- Keeps the dust a wheel throws up out of a robot's electronics bay.
- Datum: the wheel's axle, and the inner edge of the notch in the base plate through which the wheel rises.
- Base plate: upper face 34 mm above the axle. The notch is 190 mm long, centred on the axle and open outward.
- Tyre: 180 mm across, its side 3 mm outboard of the notch edge. It moves 2 mm up, 15 mm down and 4 mm forward.
- M4 tapped holes in the plate: 104 mm ahead of and behind the axle, 11 mm outboard of the edge.
- Outer skin: inner face 43.8 mm outboard of the edge. The wheel stands out through an arch in it, 100 mm in radius about the axle; the skin must cover the well's rim.
- A contactor stands 3.5 mm inboard of the edge.
- No load but grit. Make 40 a year.

This is a curved box open at the bottom and toward the skin. Folded in steel it would need a rolled strip welded to a flat side; printed in PA12 it is one piece, and 40 a year don't pay for a mould.

The inner radius is 101 mm. At the plate's height that spans 190 mm, the same as the notch, and it leaves 9 mm over the tyre when the wheel is fully up. The flat side stands at the notch edge, 3 mm from the tyre. Its wall is 2 mm, which leaves 1.5 mm to the contactor.

The open side ends 0.5 mm short of the skin, so the skin can be fitted without touching it. Two ears, 3 mm thick with 4.5 mm holes, sit over the tapped holes, so the well drops in from above before the frame goes on.

The part in FreeCAD (millimetres):

```python
"""Wheel well. It closes the tray's notch against dust. About the axle: y is up, z runs outward from the notch's edge."""

import FreeCAD as App
import Part
from FreeCAD import Vector

REAR = Vector(0, 1, 0)
SIDES = (1, -1)
CLEAR = {2.5: 2.9, 3: 3.4, 4: 4.5, 5: 5.5, 6: 6.6, 8: 9}  # clearance holes, ISO 273
HALF = 210
SKIN = 1.2
TRAY_Z, TRAY_T = 120, 4
SKIRT_Z = TRAY_Z + TRAY_T
WHEEL_R = 90
TYRE_X = 168
ARCH_R = 100
WELL_GAP, WELL_T, WELL_EAR, WELL_SCREW = 3, 2, 3, (104, 11)  # wheel wells: gap to the tyre's side, wall, ears and their screws


def block(x0, x1, y0, y1, z0, z1):
    return Part.makeBox(x1 - x0, y1 - y0, z1 - z0, Vector(x0, y0, z0))


r, floor, deep, (x, z) = ARCH_R + 1, SKIRT_Z - WHEEL_R, HALF - SKIN - 0.5 - TYRE_X + WELL_GAP, WELL_SCREW
well = Part.makeCylinder(r + WELL_T, deep + WELL_T, Vector(0, 0, -WELL_T))
well = well.fuse(block(-x - 7, x + 7, floor, floor + WELL_EAR, z - 7, z + 7))
well = well.cut(Part.makeCylinder(r, deep))
well = well.cut(block(-2 * r, 2 * r, -2 * r, floor, -WELL_T, deep))
for s in SIDES:
    well = well.cut(Part.makeCylinder(CLEAR[4] / 2, WELL_EAR, Vector(s * x, floor, z), REAR))

result = well.removeSplitter()
Part.show(result)
```
